We need 40,000 a year of the upper half-shell of a quadcopter's folding arm, one shape for left and right. The hinge axis is x = 0 and the seam with the lower shell is z = 0 as far as x = 109; from there it climbs to z = 9 at x = 117.5 and runs on level. Under that rise a lens 1.3 mm thick closes the end of the lower shell up to z = 7.4, and it needs a rest behind its upper edge. The arm turns 117° on a 3 mm pin, under a fixed face at z = 7.6 mm. A groove in that face, 5.0 to 8.3 mm from the axis and 2.1 mm deep, runs from 20° behind the open arm's line to 137° ahead of it, and its ends must stop the arm. Round the pin sits a spring under a 7 mm collar, whose top is at z = 6.0.

At x = 110 a motor 26.6 mm across stands at z = 14.5, on four M2 screws on a 16 mm circle. It lifts with 4.9 N and twists with 0.09 N·m. Below it lies the speed controller, a board with a round head of 22.4 mm and a tail 9.2 mm wide that reaches back to x = 62, its top at z = 2.6. Leads come in through the hinge, and three go up to the motor.

The motor's 4.9 N at 110 mm bends the arm with 0.54 N·m, and a soft arm would let the rotor shake. I mould the shell in PA6-GF30, with 1.3 mm walls on an arm 13 mm wide.

The hinge end is an 18 mm barrel. Inside it a tube with an 8 mm bore takes the spring and ends 0.1 mm above the pin's collar. The stop is a lug on the barrel's top, 40° wide: the groove spans 157°, which leaves the 117° of travel. It is centred on the arm, so one shell serves both sides. A window in the barrel's back lets the leads in.

The pod is 27.6 mm across, which leaves the board's head 1.3 mm all round; its tail has 0.5 mm on each side in the arm. Its roof is 2 mm thick under the motor, with a slot of 3.6 x 6.4 mm for the three phase leads. A fairing joins pod and arm. Left solid, it would be about 3.5 mm thick where it meets the pod, against 1.3 mm elsewhere, so it would sink, could hold voids and would slow the moulding. I therefore core it out from below to a wall of about 1.3 mm. The room opens into the arm and the pod, so the mould's core draws straight out. Three bosses take the screws of the lower shell, and two posts stand behind the lens.

CAD program (CadQuery, mm):

```python
"""Front arm top."""

import math
import cadquery as cq

WALL = 1.3
CORE_DRAFT = 0.6  # bosses, ribs and bores
CAST_DRAFT = 2
SMALL_PILOT = 1.25
SMALL_BOSS = 3.6
LARGE_CLEAR = 2.2
ARM_LENGTH = 110
ARM_WIDTH, ARM_HEIGHT, ARM_ROUND = 13, 15, 2.8
BARREL_D, BARREL_ROOF = 18, 1.4
CAM_TUBE_D = 10.2
WIRE_WINDOW = (9, 5.4)
STOP_RADII, STOP_SWEEP, STOP_H = (5.2, 8.1), 40, 1.8  # a lug above and one below share a hand's force
POD_D = 27.6
POD_ROOF = 2
FRONT_POD_TOP = 14.5
POD_SEAM = [(-1, 0), (7.5, 9)]  # from the pod's axis: the seam climbs over the lens
POD_BLEND = [(-21, 6.9), (-17.5, 8), (-15, 10), (-13.8, 13), (-11, 13.6)]
POD_BLEND_ROOM = [(-20, 6), (-17.1, 6.7), (-15.2, 7.8), (-13.9, 9.3), (-12.7, 12), (-11, 12)]  # the fairing's inside, about a wall under its skin
LENS_WALL, LENS_WINDOW = 1.3, [(12.1, -6.4, 1), (12.1, 3, 1.5), (8, 7.4, 1.5)]
LENS_REST_D, LENS_REST_ANGLE = 1.6, 33  # two posts in each shell stand behind the lens
ARM_SCREWS, POD_SCREW = (19, 57), 8.7
PHASE_SLOT = (3.6, 6.4, -9.6)  # size and place
HINGE_PIN_D = 3
CAM_D = 7.6
HINGE_PLAY = 0.1
EAR_FACE = ARM_HEIGHT / 2 + HINGE_PLAY
MOTOR_SCREW_CIRCLE = 16
BOARD_T = 1
ESC_Z = 1.6
FAR = 200


def tan(degrees):
    return math.tan(math.radians(degrees))


def polar(radius, degrees, x=0.0, y=0.0):
    return x + radius * math.cos(math.radians(degrees)), y + radius * math.sin(math.radians(degrees))


def bosses(spots, diameter, z0, z1, draft):
    """Round pads of that diameter at z0; they narrow by the draft on their way to z1."""
    length = z1 - z0
    cone = cq.Solid.makeCone(diameter / 2, diameter / 2 - length * tan(draft), length)
    return cq.Workplane("XY", origin=(0, 0, z0)).pushPoints(spots).eachpoint(lambda place: cone.moved(place))


def holes(spots, diameter, z0, z1):
    """Straight round cutters from z0 to z1."""
    return cq.Workplane("XY", origin=(0, 0, z0)).pushPoints(spots).circle(diameter / 2).extrude(z1 - z0)


CENTRE = [(0, 0)]
POD = [(ARM_LENGTH, 0)]
MOTOR_SCREWS = [polar(MOTOR_SCREW_CIRCLE / 2, 45 + 90 * k, ARM_LENGTH) for k in range(4)]
LENS_RESTS = [polar(POD_D / 2 - LENS_WALL - LENS_REST_D / 2 - 0.05, way * LENS_REST_ANGLE, ARM_LENGTH) for way in (1, -1)]


def arm(inset=0.0):
    """The arm's upper half, with some spare length below z = 0."""
    half = ARM_WIDTH / 2 - inset / math.cos(math.radians(CAST_DRAFT))
    high = ARM_HEIGHT / 2 - inset
    narrow = half - high * tan(CAST_DRAFT)
    return (
        cq.Workplane("YZ")
        .polyline([(-half, -2), (half, -2), (half, 0), (narrow, high), (-narrow, high), (-half, 0)])
        .close()
        .extrude(ARM_LENGTH)
        .edges("|X and >Z")
        .fillet(ARM_ROUND - inset)
    )


def drum(diameter, top, edge, x=0.0):
    """An upright barrel that is widest at z = 0."""
    r = diameter / 2
    return (
        cq.Workplane("XZ", origin=(x, 0, 0))
        .polyline([(0, -2), (r, -2), (r, 0), (r - top * tan(CORE_DRAFT), top), (0, top)])
        .close()
        .revolve(360, (0, 0, 0), (0, 1, 0))
        .edges(">Z")
        .fillet(edge)
    )


def fairing(stations, inset=0.0, ruled=False):
    """A loft through round-topped sections: stations of (x from the pod's axis, height)."""
    low, high, radius = ARM_WIDTH / 2 - 0.6 - inset, ARM_WIDTH / 2 - 1 - inset, 3 - inset
    sections = []
    for x, z in stations:
        lean = math.atan2(low - high, z - 3)
        reach = radius * math.tan((math.pi / 2 - lean) / 2)
        side, shoulder = high + reach * math.sin(lean), z - reach * math.cos(lean)
        sections.append(
            cq.Workplane("YZ", origin=(ARM_LENGTH + x, 0, 0))
            .moveTo(low, 3)
            .lineTo(side, shoulder)
            .tangentArcPoint((high - reach, z), relative=False)
            .lineTo(reach - high, z)
            .tangentArcPoint((-side, shoulder), relative=False)
            .lineTo(-low, 3)
            .close()
            .val()
        )
    return cq.Workplane(obj=cq.Solid.makeLoft(sections, ruled))


pod_top = FRONT_POD_TOP

roof, pod_roof = ARM_HEIGHT / 2 - BARREL_ROOF, pod_top - POD_ROOF
screws, pod_screw = [(x, 0) for x in ARM_SCREWS], [(ARM_LENGTH + POD_SCREW, 0)]

skin = (
    arm()
    .union(drum(BARREL_D, ARM_HEIGHT / 2, 0.8))
    .union(drum(POD_D, pod_top, 1.2, ARM_LENGTH))
    .union(fairing(POD_BLEND))
)
room = (
    arm(WALL)
    .union(drum(BARREL_D - 2 * WALL, roof, 0.4))
    .union(drum(POD_D - 2 * WALL, pod_roof, 0.4, ARM_LENGTH))
)

# all that lies under the seam between an arm's two shells
climb = [(ARM_LENGTH + x, z) for x, z in POD_SEAM]
under_arm_seam = (
    cq.Workplane("XZ")
    .polyline([(-FAR, -FAR), (-FAR, 0), *climb, (FAR, climb[-1][1]), (FAR, -FAR)])
    .close()
    .extrude(FAR, both=True)
)

# the fairing is cored out from below; its room opens into the arm and the pod
shell = skin.cut(room).cut(fairing(POD_BLEND_ROOM, WALL, ruled=True)).cut(under_arm_seam)

# hinge: the spring's tube, the pin's bearing, the stop lug and the window for the wires
inner, outer = STOP_RADII
stop_lug = (
    cq.Workplane("XY", origin=(0, 0, EAR_FACE + STOP_H))
    .moveTo(*polar(inner, -STOP_SWEEP / 2))
    .threePointArc((inner, 0), polar(inner, STOP_SWEEP / 2))
    .lineTo(*polar(outer, STOP_SWEEP / 2))
    .threePointArc((outer, 0), polar(outer, -STOP_SWEEP / 2))
    .close()
    .extrude(-(STOP_H + 1))
)
wire_window = (
    cq.Workplane("YZ", origin=(-BARREL_D / 2 - 1, 0, 0))
    .rect(*WIRE_WINDOW)
    .extrude(BARREL_D / 2 + 1 - CAM_TUBE_D / 2 - 0.8)
    .edges("|X")
    .fillet(1.2)
)
shell = (
    shell.union(bosses(CENTRE, CAM_TUBE_D, 0, ARM_HEIGHT / 2 - 0.8, -CORE_DRAFT))
    .cut(bosses(CENTRE, CAM_D + 0.4, 0, roof, CORE_DRAFT))
    .cut(holes(CENTRE, HINGE_PIN_D + HINGE_PLAY, 0, ARM_HEIGHT))
    .cut(bosses(CENTRE, HINGE_PIN_D + 0.7, roof, roof + 0.3, 45))
    .union(stop_lug)
    .cut(wire_window)
)

# bosses that locate the lower shell and clamp the speed controller
shell = (
    shell.union(bosses(screws, SMALL_BOSS, -0.6, ARM_HEIGHT / 2 - 0.8, -CORE_DRAFT))
    .cut(holes(screws, SMALL_PILOT, -0.6, ARM_HEIGHT / 2 - WALL))
    .union(bosses(pod_screw, SMALL_BOSS, ESC_Z + BOARD_T, pod_roof + 0.5, -CORE_DRAFT))
    .cut(holes(pod_screw, SMALL_PILOT, ESC_Z, ESC_Z + 6.5))
    .union(bosses(LENS_RESTS, LENS_REST_D, LENS_WINDOW[-1][1] - 1.6, pod_roof + 0.5, -CORE_DRAFT))
)

# the motor's seat
phase_slot = (
    cq.Workplane("XY", origin=(ARM_LENGTH + PHASE_SLOT[2], 0, pod_roof - 1))
    .rect(*PHASE_SLOT[:2])
    .extrude(POD_ROOF + 1)
    .edges("|Z")
    .fillet(1.5)
)
shell = (
    shell.cut(holes(MOTOR_SCREWS, LARGE_CLEAR, pod_roof - 1, pod_top))
    .cut(holes(POD, 6, pod_roof - 1, pod_top))
    .cut(phase_slot)
)

result = shell
```
